This wall closes one side of a hinged robot cube and ties its dock to the hinge drive. Datum: the dock's centre on its face; x sideways, y up, depth inward.

- Circuit board: back at depth 8.1, at least 5,000 mm² before cut-outs, plugs 3 mm high behind it.
- Dock: M2 screws at (18.3, 10.2) and every quarter turn. Its four bolts, on radius 13 from −22.5°, sink to depth 14.1. Its motor reaches depth 10 at x 18 to 43, y 21. A partner's four bolts, on the same radius from 22.5°, reach depth 9.
- Drive foot: seats at depth 16; M3 screws at (−26, −1), (−26, −18.5), (−7, −19).
- Cheek: meets the edge x = −37.3; M3 at y −21 and 3, depth 12.
- Roller drive: below y −29.5, but for two pads that seat at depth 16; M2 at (3, −26.5) and (44.5, −26.5). A gear rises to y −26.7 beyond x 47.
- Beyond x 37 the other half's cheek turns at depth 16.5 and may spring 2 mm outward.
- Folded up, the other half brings its cheek's straight edge to depth 16.5 from y 28 upward, and two 10 mm posts to (±45, 45), through the wall's whole depth. Up to x 37, its battery pack comes to depth 17.2 from y 21, and its wall to depth 16.5 from y 36.5.
- Two battery cells are taped on at depth 16, x 6 to 33, y −19 to 19.
- Leads: the cheek's, 17 mm wide with its plugs, at y −9; the roller's at x 11; the hinge motor's and those across the hinge, up to 1.6 mm thick, on the back above y 19, x −2 to 27; a docked module's, 1 mm thick, over the top edge at x 24, depth 3.3.
- Loads: 7 N·m from the hinge, 5 N·m at the dock.
- Outer limit 52 mm from centre; light; eight a year.

One stiff piece has to join dock, drive, cheek and roller, so I mill it from 6061-T6 plate and anodise it black. Eight a year pay for no casting.

It is 14.5 mm thick, from depth 1.5 to 16, so the dock's face always touches first. The recess that holds the board is 82 × 56 mm, only 4,600 mm². A bar, 74 mm wide and rising to y = 50, adds the missing area.

The board rests on a 35 mm round seat and small bosses. Around them the recess is 3 mm deeper for plugs, and between ribs only a 1 mm floor remains.

The hinge's 7 N·m tilts the drive's foot about its lower edge, at y −22. The one upper M3, 21 mm away, takes about 320 N, or 63 MPa. All three screws pass through solid bosses 7.9 mm deep.

Where the other cheek turns, the back is cut away by 2 mm from y −15 to 15, right through the 1 mm floor. That leaves 2.5 mm, and 0.5 after it has sprung. With the cube folded up, the cheek's straight edge faces the back from y 28 to 36. An uncut back would be only 0.5 mm away: sprung, the cheek would strike it by 1.5 mm. So the same 2 mm also comes off beyond x 36, from y 25 to the top edge, again through the floor, and leaves the same gaps. The lower corner is open for the gear.

The model, in CadQuery:

```python
"""Bar wall. The origin is the dock's centre on its face; z points outward, so depth is -z."""

import math
import cadquery as cq

FACE = 52.5  # centre of a module to a dock's face
BOARD_T = 1.6
PITCH = {1.6: 0.35, 2: 0.4, 2.5: 0.45, 3: 0.5}  # ISO 261 coarse threads
CLEAR = {1.6: 1.8, 2: 2.2, 2.5: 2.7, 3: 3.2}  # ISO 273 fine clearance holes
SUNK = 2.24  # head of an ISO 10642 screw, in diameters
DOCK_T = 6.5
LUG_FACE = 18
WELL_D = 14  # opening round the contacts
BOLT_R, BOLT_ANGLE, SOCKET_ANGLE = 13, -22.5, 22.5
FACE_WALL = 4.1  # a parting bolt's head is in the socket's land before its shank has left it
BOLT_OUT = 9
COLLAR_T = 1
POCKET_D, TIP_HOLE_D = 7.2, 4  # room behind the board for the dock's own bolts and the partner's tips
POCKET_DEPTH = FACE_WALL + COLLAR_T + BOLT_OUT
BOARD_BACK = DOCK_T + BOARD_T
BASE_BACK = 15.2
SCREW_FAR = 18.3
SCREW_NEAR = 10.2
DOCK_SCREWS = [(SCREW_FAR, SCREW_NEAR), (-SCREW_NEAR, SCREW_FAR), (-SCREW_FAR, -SCREW_NEAR), (SCREW_NEAR, -SCREW_FAR)]
LOCK_MODULE = 0.5
LOCK_TEETH = 74
WORM_PITCH_D = 5
LOCK_HELIX = math.asin(LOCK_MODULE / WORM_PITCH_D)
LOCK_PITCH_R = LOCK_MODULE * LOCK_TEETH / 2 / math.cos(LOCK_HELIX)
WORM_Y = LOCK_PITCH_R + WORM_PITCH_D / 2
WORM_Z = -5
MICRO_W = 12
MICRO_H = 10
MICRO_GEARS = 9
MICRO_CAN = 14
WEB = 1  # floor of the pockets that lighten the plates
CUBE_OUT, CUBE_TOP, CUBE_BOTTOM = 51, 36, -29.5
WALL_IN = 36.5
CHEEK_IN = FACE - BASE_BACK
TRAY_TOP, TRAY_BOTTOM, TRAY_FAR, TRAY_R, TRAY_EAVE = 29, -27, 48, 3, 33.5
SEAT_D, SEAT_BOSS_D, RELIEF = 35, 7, 3  # a board lies on a round seat and four bosses; round them the tray is deeper, for the plugs
TRAY_FLOOR, TRAY_LEDGE = -BOARD_BACK - RELIEF, 0.25  # each level steps in from the one above
CHEEK_PLUG, CHEEK_WAY, ROLLER_PLUG = (44.2, -9), 17, (17, -22)  # the cheek's lead and its plugs pass a window and a notch this wide
HINGE_PLUG, LINK_PLUGS = (0, 33.5), [(21, 33), (21, 40.5)]  # across the hinge: bus and SPI, Ethernet
CABLE_GROOVE = 2.5
CHEEK_ROOM, CHEEK_ROOM_HALF = 2, 15  # the bar wall is set back under the other half's cheek, which springs toward it under a load across the hinge
CHEEK_EDGE = (36, 25)  # from this corner up and outward it is set back too, for the cheek's straight edge when the cube is folded up
BAR_HALF, BAR_TOP, BAR_T, BAR_RIM = 37, 50, 12, 3
BAR_WINDOWS = [(x - 8.5, 29, x + 8.5, 44.5) for x in (-21, 0, 21)]
CHEEK_SCREWS, CHEEK_SCREW_Y = [-21, 3], 40.5
DRUM_SCREWS = [(-26, -1), (-26, -18.5), (-7, -19)]
HINGE_SCREW_SINK = 0.2
ROLLER_FROM, ROLLER_TO = -42, -3  # each roller keeps to its own half of the width, so that the two pass at 90 degrees
ROLLER_GEAR_AT = 5.2
LUG_T, PAD = 2.5, (5, 4.5, 6)  # roller bracket: its lug, and its pad on the wall
THICK_CELL = (26.5, 38, 9.5)


def polar(r, angle):
    return r * math.cos(math.radians(angle)), r * math.sin(math.radians(angle))


def circle_of(r, start, count=4):
    return [polar(r, start + 360 * k / count) for k in range(count)]


BOLTS, SOCKETS = circle_of(BOLT_R, BOLT_ANGLE), circle_of(BOLT_R, SOCKET_ANGLE)


def on(z, points=((0, 0),)):
    """Places on a face at height z that looks up."""
    return cq.Workplane("XY", origin=(0, 0, z)).pushPoints(list(points))


def under(z, points=((0, 0),)):
    """Places on a face at height z that looks down."""
    plane = cq.Plane(origin=(0, 0, z), xDir=(1, 0, 0), normal=(0, 0, -1))
    return cq.Workplane(plane).pushPoints([(x, -y) for x, y in points])


def turned(places, profile):
    """A round tool at each place, from its profile of radii and heights."""
    tool = cq.Workplane("XZ").polyline(profile).close().revolve(360, (0, 0, 0), (0, 1, 0)).val()
    return places.eachpoint(lambda loc: tool.moved(loc), True)


def tapped_hole(places, d, depth):
    """A thread and its drilled hole with a 140 degree point."""
    core, drilled = (d - PITCH[d]) / 2, depth + 2 * PITCH[d]
    tip = drilled + core * math.tan(math.radians(20))
    return turned(places, [(0, 0), (d / 2, 0), (d / 2, -depth), (core, -depth), (core, -drilled), (0, -tip)])


def recess(places, d, depth):
    return places.circle(d / 2).extrude(-depth)


def sunk_hole(places, d, depth, below=0):
    """Clearance and countersink for an ISO 10642 screw."""
    r, sink = CLEAR[d] / 2, (SUNK * d - CLEAR[d]) / 2 + below
    return turned(places, [(0, 0), (SUNK * d / 2 + below, 0), (r, -sink), (r, -depth), (0, -depth)])


def oblong(x0, y0, x1, y1, z0, z1, r=0):
    block = cq.Workplane("XY").box(x1 - x0, y1 - y0, z1 - z0, centered=False).translate((x0, y0, z0))
    return block.edges("|Z").fillet(r) if r else block


def polygon(*points):
    return cq.Face.makeFromWires(cq.Wire.makePolygon([cq.Vector(x, y, 0) for x, y in points], close=True))


def ring(r, centre):
    return cq.Wire.makeCircle(r, centre, cq.Vector(0, 0, 1))


def discs(d, points):
    return [cq.Face.makeFromWires(ring(d / 2, cq.Vector(x, y, 0))) for x, y in points]


def strips(*boxes):
    return [polygon((x0, y0), (x1, y0), (x1, y1), (x0, y1)) for x0, y0, x1, y1 in boxes]


def offset(wire, by):
    edges = wire.Edges()
    if len(edges) == 1:  # a full circle
        return ring(edges[0].radius() + by, edges[0].arcCenter())
    return wire.offset2D(by, "arc")[0]


def grown(face, by):
    return cq.Face.makeFromWires(offset(face.outerWire(), by), [offset(wire, -by) for wire in face.innerWires()])


def pockets(room, keep, floor, top, rim=0, r=2.1):
    """Fills the room from floor up to top, all but a rim and what is to be kept; every corner has the radius r."""
    middles = grown(room, -rim - r).cut(*[grown(face, r) for face in keep]).clean()
    return cq.Workplane("XY").newObject(
        [
            cq.Solid.extrudeLinear(grown(middle, r), cq.Vector(0, 0, top - floor)).moved(cq.Location((0, 0, floor)))
            for middle in middles.Faces()
            if middle.Area() > 2
        ]
    )


def tray():
    """The recess of a cube's wall, in which its board lies."""
    side, inner = BAR_HALF - BAR_RIM, (BAR_HALF - BAR_RIM, TRAY_EAVE)
    face = polygon(
        (-side, TRAY_BOTTOM),
        (TRAY_FAR, TRAY_BOTTOM),
        (TRAY_FAR, TRAY_EAVE),
        inner,
        (side, BAR_TOP - BAR_RIM),
        (-side, BAR_TOP - BAR_RIM),
    )
    corners = [v for v in face.Vertices() if math.dist((v.X, v.Y), inner) > 0.01]
    return face.fillet2D(TRAY_R, corners)


BRACKETS = [ROLLER_FROM, ROLLER_TO + LUG_T]  # along the hinge
PAD_SCREW_Z = CUBE_BOTTOM + PAD[2] / 2
PAD_SCREWS = [(PAD[0] / 2 - x, PAD_SCREW_Z) for x in BRACKETS]

back, front, way = WALL_IN - FACE, CUBE_OUT - FACE, (CHEEK_PLUG[1] - CHEEK_WAY / 2, CHEEK_PLUG[1] + CHEEK_WAY / 2)
floor = -BOARD_BACK - back
groove = (HINGE_PLUG[0] - 5, THICK_CELL[1] / 2 - 1, LINK_PLUGS[0][0] + 7)

wall = (
    oblong(-CHEEK_IN, CUBE_BOTTOM, CUBE_OUT, CUBE_TOP, back, front)
    # room for the roller's gear
    .cut(oblong(ROLLER_GEAR_AT - ROLLER_FROM - 0.9, -CUBE_OUT, FACE + 5, CUBE_BOTTOM + 3.4, back - 1, front + 1, 1.6))
    .union(oblong(-BAR_HALF, 0, BAR_HALF, BAR_TOP, front - BAR_T, front, 2))
)

# The board lies on the seat and the bosses; the ribs stop short of it; between them only a thin floor is left
shape = tray()
bosses = [
    *discs(SEAT_D, [(0, 0)]),
    *discs(SEAT_BOSS_D, DOCK_SCREWS),
    *discs(8, DRUM_SCREWS),
    *discs(5, PAD_SCREWS),
    *strips(*[(-FACE, z - 3.3, 8.5 - CHEEK_IN, z + 3.3) for z in CHEEK_SCREWS]),
]
ribs = strips(
    (-FACE, -24, 0, 6),
    (groove[0] - 1, groove[1] - 1, groove[2] + 1, FACE),
    (-FACE, CUBE_TOP - 2, FACE, FACE),
)
recessed = cq.Solid.extrudeLinear(shape, cq.Vector(0, 0, BOARD_BACK)).moved(cq.Location((0, 0, -BOARD_BACK)))
motor_z = WORM_Z - MICRO_H / 2 - 0.3
wall = (
    wall.cut(cq.Workplane(obj=recessed))
    .cut(pockets(shape, bosses, TRAY_FLOOR, -BOARD_BACK, TRAY_LEDGE, 1.6))
    .cut(pockets(shape, [grown(boss, TRAY_LEDGE) for boss in bosses] + ribs, back + WEB, TRAY_FLOOR, 2 * TRAY_LEDGE))
    # room for the lock's motor
    .cut(
        oblong(
            LUG_FACE - 1,
            WORM_Y - MICRO_W / 2 - 1,
            LUG_FACE + MICRO_GEARS + MICRO_CAN + 3,
            WORM_Y + MICRO_W / 2 + 0.7,
            motor_z,
            motor_z + MICRO_H,
            2,
        )
    )
    .cut(recess(on(-BOARD_BACK), WELL_D, floor))
    # behind the dock's board: spring pockets for its own bolts, holes for the partner's tips
    .cut(recess(on(-BOARD_BACK, BOLTS), POCKET_D, POCKET_DEPTH - BOARD_BACK))
    .cut(recess(on(-BOARD_BACK, SOCKETS), TIP_HOLE_D, floor))
    .cut(recess(on(-BOARD_BACK, DOCK_SCREWS), 2, floor))  # M2
)

# notch for the cheek's lead
wall = wall.cut(oblong(-FACE, way[0], DRUM_SCREWS[0][0] - 4.4, way[1], TRAY_FLOOR, 0, 1.6))
# notch for the roller's leads
wall = wall.cut(oblong(ROLLER_PLUG[0] - 9, -FACE, ROLLER_PLUG[0] - 3, 0, -BOARD_BACK, 0))
# the rim is open over the roller's gear
wall = wall.cut(oblong(TRAY_FAR - TRAY_R, -FACE, FACE, TRAY_BOTTOM + TRAY_R, -BOARD_BACK, 0))
# windows
for window in [(25, -20, 45, 10), *BAR_WINDOWS]:
    wall = wall.cut(oblong(*window, back, back + floor, 3))

cheek_side = cq.Plane(origin=(-CHEEK_IN, 0, CHEEK_SCREW_Y - FACE), xDir=(0, 1, 0), normal=(-1, 0, 0))
wall = (
    wall.cut(tapped_hole(cq.Workplane(cheek_side).pushPoints([(z, 0) for z in CHEEK_SCREWS]), 3, 5.8))
    .cut(tapped_hole(under(back, PAD_SCREWS), 2, 4.2))
    .cut(sunk_hole(on(-BOARD_BACK, DRUM_SCREWS), 3, floor, HINGE_SCREW_SINK))
)

# the leads lie in this groove when the cube is folded
wall = wall.cut(oblong(*groove, BAR_TOP, back, back + CABLE_GROOVE, 2))
# room for the other half's cheek
wall = wall.cut(oblong(CHEEK_IN, -CHEEK_ROOM_HALF, FACE + 5, CHEEK_ROOM_HALF, back, back + CHEEK_ROOM, 2.1))
wall = wall.cut(oblong(*CHEEK_EDGE, FACE + 5, BAR_TOP, back, back + CHEEK_ROOM, 2.1))
# notch for a lead
wall = wall.cut(oblong(20, BAR_TOP - 2 * BAR_RIM, 28, BAR_TOP + 1, front - 3.5, front))

result = wall
```
